Design the front, bottom and rear walls of a small loader's hydraulic oil tank. It should hold at least 11 litres to the lid; the pump draws 9 a minute, and the cylinders move the level by about 0.4 litre.

Datum: top of the chassis floor, front face of the bulkhead behind the tank, machine's centreline.
- Steel end plates close the tank left and right, 244 apart inside. A steel lid lies on top, its underside 189 up.
- Suction leaves to the rear on the centreline, 44 up. Its hose needs 140 mm ahead of the bulkhead.
- The drain passes a hole in the floor 222 ahead of the bulkhead and 60 to the right. Keep the bottom about 10 off the floor.
- A level glass faces forward on the centreline.
- All three ports use weld-in bosses with a 38 mm pilot.

The front wall may stand up to 470 ahead of the bulkhead. No pressure, but constant shaking. 60 a year.

Every weld on an oil tank can leak, so front, bottom and rear are one sheet folded to a U. Only the ends, lid and bosses need seams. S235, 3 mm, folds and welds easily; the inside radius is 3.

The U is 290 long outside, 179 high and 244 wide. Inside that gives 284 × 176 × 244 mm, or 12.2 litres to the lid. The rear wall stands 152 ahead of the bulkhead, which leaves the hose its room; the front wall stands at 442.

Three holes of 38.3 locate the bosses. Suction is low in the rear wall, and the drain is in the bottom over the floor's hole. The level glass is centred 144 above the floor, where the tank holds about 9 litres. The rest is air for foam. A swing of 0.4 litre moves the level by only 6 mm, so the suction stays covered.

The part in CadQuery (millimetres):

```python
"""Tank pan. x points to the rear, y to the right and z up; the bulkhead's front face is at x = 692, the floor's top at z = 156, the centreline at y = 0."""

import cadquery as cq

TANK_X = (250, 540)
TANK_Z = (166, 345)
TANK_Y = 122
TANK_T = 3
SUCTION_Z = 200
TANK_BOSS_PILOT = 38
TANK_PORTS = [((TANK_X[1], 0, SUCTION_Z), (1, 0, 0)), ((470, 60, TANK_Z[0]), (0, 0, -1)), ((TANK_X[0], 0, 300), (-1, 0, 0))]  # suction, drain, level glass


def block(x0, x1, z0, z1, r):
    """A block as wide as the pan, with its two lower edges along y rounded to r."""
    return (
        cq.Workplane("XY", origin=(x0, 0, z0))
        .box(x1 - x0, 2 * TANK_Y, z1 - z0, centered=(False, True, False))
        .edges("|Y and <Z")
        .fillet(r)
    )


(x0, x1), (z0, z1) = TANK_X, TANK_Z
part = block(x0, x1, z0, z1, 2 * TANK_T).cut(block(x0 + TANK_T, x1 - TANK_T, z0 + TANK_T, z1, TANK_T))
for place, way in TANK_PORTS:
    plane = cq.Plane(cq.Vector(*place), cq.Vector(0, 1, 0), cq.Vector(*way))
    part = part.cut(cq.Workplane(plane).circle((TANK_BOSS_PILOT + 0.3) / 2).extrude(-TANK_T))

result = part
```
